A clear acrylic pane, 8 mm thick, closes the underside of a floating camera hull. Sixteen M3 cap screws, heads 5.5 mm across and 3 mm high, hold it from below, tightened to 0.6 N·m, or roughly 1 kN each. Acrylic cracks if it carries that for long. I need a part at each screw that takes the clamping force to the aluminium hull and still keeps the pane on.

At each screw the pane has a 5.4 mm hole and an 8.5 mm counterbore 3.9 mm deep, with a 0.5 mm root radius, which leaves a 4.1 mm web. The pane must sit 0.1 mm off the hull, pressed outward by its seal with about 90 N per screw, and must be free to swell sideways. No screw head may stand proud. Everything here is permanently in pool water. Quantity: 80 a year.

The force has to go from screw head to hull through metal, so this is a flanged sleeve, turned from 316 because it lives in water. Its barrel is 4.2 mm long: the 4.1 mm web plus the 0.1 mm gap. It bottoms on the hull before the pane can be squeezed.

The barrel is 4.8 mm across with a 3.2 mm bore, so 1 kN gives 1000 / 10 mm² = 100 MPa, and 0.3 mm is left all round for the pane to swell. The 7 mm flange bears on the web over 15.6 mm². The seal's 90 N makes that about 6 MPa; the full preload would have made 64 MPa, near acrylic's breaking stress.

At 0.8 mm thick, flange and screw head together take 3.8 mm of the 3.9 mm counterbore. With the bush centred, the flange also stays inside the root radius. A 0.2 mm chamfer leads the barrel into its hole.

CAD program (CadQuery, mm):

```python
"""Window bush. Carries its screw's preload to the tub, so that the acrylic bears only the push of the ring."""

import cadquery as cq

PANE_WEB, PANE_GAP = 4.1, 0.1  # the web is measured from the seal face; the ring holds the pane off the tub by the gap
BUSH_D, BUSH_BORE, BUSH_FLANGE_D, BUSH_FLANGE_T, BUSH_EDGE = 4.8, 3.2, 7, 0.8, 0.2
BUSH_L = PANE_WEB + PANE_GAP

flange = cq.Workplane("XY").circle(BUSH_FLANGE_D / 2).extrude(-BUSH_FLANGE_T)

result = (
    cq.Workplane("XY")
    .circle(BUSH_D / 2)
    .extrude(BUSH_L)
    .faces(">Z")
    .edges()
    .chamfer(BUSH_EDGE)
    .union(flange)
    .faces(">Z")
    .workplane()
    .hole(BUSH_BORE)
)
```
